Design the middle gear for three small drives in a household robot, two for wheels and one for a brush: 1.5 million a year. It turns freely on a hardened 2 mm pin between a floor and a lid at least 9.3 mm apart, in grease. Heights count from the floor. A 12-tooth nylon pinion of module 0.7, shifted by +0.35, drives it at 20.3 mm between centres, with teeth from 4.7 to 9.1 mm, or 5.3 to 9.8 in the brush drive. It drives a nylon wheel of module 0.8, shifted by -0.35, with teeth between 0.2 and 4.8 mm: 46 teeth at 23.2 mm, or 30 at 16.8 mm in the brush drive. The first stage must reduce by 3.83. All teeth have a 20 degree pressure angle. The worst torque is 0.18 N m, and the top speed about 820 rpm. The lids leave its end face free between radii of 2.3 and 4.1 mm.

The centres and the ratio settle the teeth: a 46-tooth wheel of module 0.7 and a 12-tooth pinion of module 0.8, in one piece. Acetal is chosen because both partners are nylon, and unlike plastics wear each other less. At 1.5 million a year it is moulded, ready to run.

Twelve teeth would be undercut at 20 degrees. A shift of +0.35 avoids that, and the wheel takes -0.35 to match its own partner. At 0.18 N m the pinion's teeth carry 38 N, so they get the greater width, 5.1 mm, against 3.8 on the wheel, which carries 11 N. The whole gear is 8.9 mm high and has at least 0.4 mm of end play.

The bore is 2.15 mm, countersunk at the wheel's face. A recess 1 mm deep thins the wheel's web to 2.8 mm. The pin gate sits at 3 mm radius on the wheel's face, where the lids leave room for its scar.

The model, in CadQuery:

```python
"""Second gear, drawn upside down: z = 0 is the wheel's face, which runs under the lid; the pinion's end runs on the floor."""

import math
import cadquery as cq

PINION, WHEEL_TEETH, MODULES, SHIFT, BACKLASH = 12, 46, (0.5, 0.7, 0.8), 0.35, 0.08
PIN_D = 2


def away(distance, degrees):
    return (distance * math.cos(math.radians(degrees)), distance * math.sin(math.radians(degrees)))


def turned(profile):
    """A profile of corners (radius, z), revolved about an upright axis."""
    return cq.Workplane("XZ").polyline(profile).close().revolve(360, (0, 0), (0, 1))


def gear_sketch(module, teeth, shift, z=0):
    """Involute spur teeth of 20 degrees; one tooth points along x."""
    pitch, angle = module * teeth / 2, math.radians(20)
    base, tip, root = pitch * math.cos(angle), pitch + module * (1 + shift), pitch - module * (1.25 - shift)
    involute = lambda r: math.tan(a := math.acos(min(base / r, 1))) - a
    thickness = module * (math.pi / 2 + 2 * shift * math.tan(angle)) - BACKLASH
    half = lambda r: math.degrees(thickness / (2 * pitch) + involute(pitch) - involute(r))
    radii, step = (root, pitch + module * shift * 0.5, tip), 360 / teeth
    sketch = cq.Workplane("XY", origin=(0, 0, z)).moveTo(*away(root, -half(root)))
    for k in range(teeth):
        middle = 360 * k / teeth
        rise, fall = ([away(r, middle + way * half(r)) for r in radii] for way in (-1, 1))
        sketch = (
            sketch.threePointArc(rise[1], rise[2])
            .lineTo(*fall[2])
            .threePointArc(fall[1], fall[0])
            .lineTo(*away(root, middle + step - half(root)))
        )
    return sketch.close()


wheel_module = MODULES[1]
wheel_teeth = WHEEL_TEETH
wheel_w = 3.8
pinion_module = MODULES[2]
pinion_w = 5.1

rim, hub = wheel_module * (wheel_teeth / 2 - 4.3), pinion_module * (PINION / 2 + 1.6)
recess = turned([(hub, wheel_w + 0.1), (hub + 0.2, wheel_w - 1), (rim - 0.2, wheel_w - 1), (rim, wheel_w + 0.1)])
pinion = gear_sketch(pinion_module, PINION, SHIFT, wheel_w).extrude(pinion_w)
pin_hole = cq.Workplane("XY", origin=(0, 0, -1)).circle((PIN_D + 0.15) / 2).extrude(wheel_w + pinion_w + 2)
lead_in = turned([(0, -0.1), (PIN_D / 2 + 0.5, -0.1), (0, PIN_D / 2 + 0.4)])

result = (
    gear_sketch(wheel_module, wheel_teeth, -SHIFT)
    .extrude(wheel_w)
    .cut(recess)
    .union(pinion)
    .cut(pin_hole)
    .cut(lead_in)
)
```
